- Closes one side of the junction box on a robot's base, and carries the cable and air entries.
- Opening: 285.7 mm deep, 355 mm high. Floor and lid lie below and above it, the front panel butts on one upright edge, and the back panel's edge lies behind the other. The panel is welded in.
- Datum: lower corner at the back; depth first, then height.
- Two angled cable glands, thread M32 × 1.5, 13 mm long, hexagon 41 mm, body 38 mm across, outlet reaching 44 mm from the thread's axis, nut 5 mm thick: at (119, 270) and (67, 304).
- Two air couplings, thread M16 × 1.5: at (178, 65) and (228, 65).
- Someone may tug a cable with about 200 N.
- Indoors, with dust and weld spatter. 1,000 a year.

The panel fills a flat opening and needs no bends, so it is laser-cut from DC01 sheet, welded in and then painted. Outline and holes come from one cut, which keeps the entries true to the edges.

The sheet is 2.28 mm thick. With all four edges welded, a 200 N tug square to the panel at a gland bows it by less than 1 mm, even if its edges can tilt. The gland's 13 mm thread still takes the sheet and its 5 mm nut with room to spare.

The holes are 0.4 mm over the threads: 32.4 and 16.4 mm. They stay plain, because the nuts behind the panel do the holding. Between the two gland holes 29.7 mm of sheet remain, and their 41 mm hexagons pass each other with about 15 mm between corners. Their outlets don't pass: one reaches 44 mm from its axis, and the other gland's body begins at 43 mm. So each gland is held at its angle while its nut is turned behind the panel. The corners are square, to meet floor, lid and front without gaps.

The part in CadQuery (millimetres):

```python
"""Box side. The lower corner at the back lies at (412, 85); x is depth, y is height, and z = 0 is the outer face."""

import cadquery as cq

SHEET = 2.28

UPRIGHT_X = (335, 412)
BOX_X = (UPRIGHT_X[1], 700)
BOX_Z = (85, 440)
AIR_INLETS = [(590, 150), (640, 150)]
BULKHEAD_D = 16
ELBOWS = [((531, 355), 11), ((479, 389), 42)]
ELBOW_THREAD = 32

PANEL_PLAY = 0.4

result = (
    cq.Workplane("XY")
    .moveTo(BOX_X[0], BOX_Z[0])
    .rect(BOX_X[1] - SHEET - BOX_X[0], BOX_Z[1] - BOX_Z[0], centered=False)
    .extrude(SHEET)
    .pushPoints([at for at, _ in ELBOWS])
    .circle((ELBOW_THREAD + PANEL_PLAY) / 2)
    .cutThruAll()
    .pushPoints(AIR_INLETS)
    .circle((BULKHEAD_D + PANEL_PLAY) / 2)
    .cutThruAll()
)
```
